Four cross members join the posts of a kiosk's inner frame and carry its equipment, so 400 are needed a year. The posts are 20 mm square aluminium profile with 6 mm slots for M5 nuts, and their facing sides are 320 mm apart. Brackets and trays are bolted on at different places along each member, on the top and rear faces, and some must be shifted at assembly. The worst load is a thumb on a fingerprint reader: 80 N horizontally, 68 mm above the member's axis and 63 mm to one side of mid-span.

Fixings differ from member to member and some have to move, so a slotted section beats a drilled tube: one piece serves all four places. I take the posts' own 20 mm profile in 6063-T6, which shares their nuts and brackets, and saw it square to 320 mm. It needs no drilling.

The section has about 7,300 mm⁴. With 80 N at mid-span, the worst place, the moment is 80 × 320 / 4 = 6,400 N mm, which gives 9 MPa and 0.11 mm of bending. Strength is no issue.

Twist is the weaker side. The thumb's height gives 80 × 68 = 5.4 N m, and four open slots make the section soft in torsion. The give at the reader has to be tested.

The part in CadQuery (millimetres):

```python
"""Long rail: the cross member, which lies level in the frame. Here it stands along z, with the origin at the middle of its axis."""

import cadquery as cq

LEAD_IN = 0.5
PROFILE = 20
SLOT_W = 6.2
SLOT_LIP = 1.6
SLOT_INSIDE = 11
SLOT_DEPTH = 6
SLOT_FLOOR = 5.8
CORE_D = 4.2
POST_X = 170
LONG_RAIL_L = 2 * POST_X - PROFILE


def slot_outline():
    half = PROFILE / 2
    flank = [(SLOT_W, 0), (SLOT_W, SLOT_LIP), (SLOT_INSIDE, SLOT_LIP), (SLOT_INSIDE, SLOT_DEPTH - (SLOT_INSIDE - SLOT_FLOOR) / 2), (SLOT_FLOOR, SLOT_DEPTH)]
    lower = [(half - depth, -width / 2) for width, depth in flank]
    return lower + [(x, -y) for x, y in lower[::-1]]


length = LONG_RAIL_L

slot = cq.Workplane("XY").polyline(slot_outline()).close().extrude(length / 2, both=True)

result = (
    cq.Workplane("XY")
    .box(PROFILE, PROFILE, length)
    .edges("|Z")
    .chamfer(LEAD_IN)
    .faces(">Z")
    .workplane()
    .hole(CORE_D)
)
for turn in range(0, 360, 90):
    result = result.cut(slot.rotate((0, 0, 0), (0, 0, 1), turn))
```
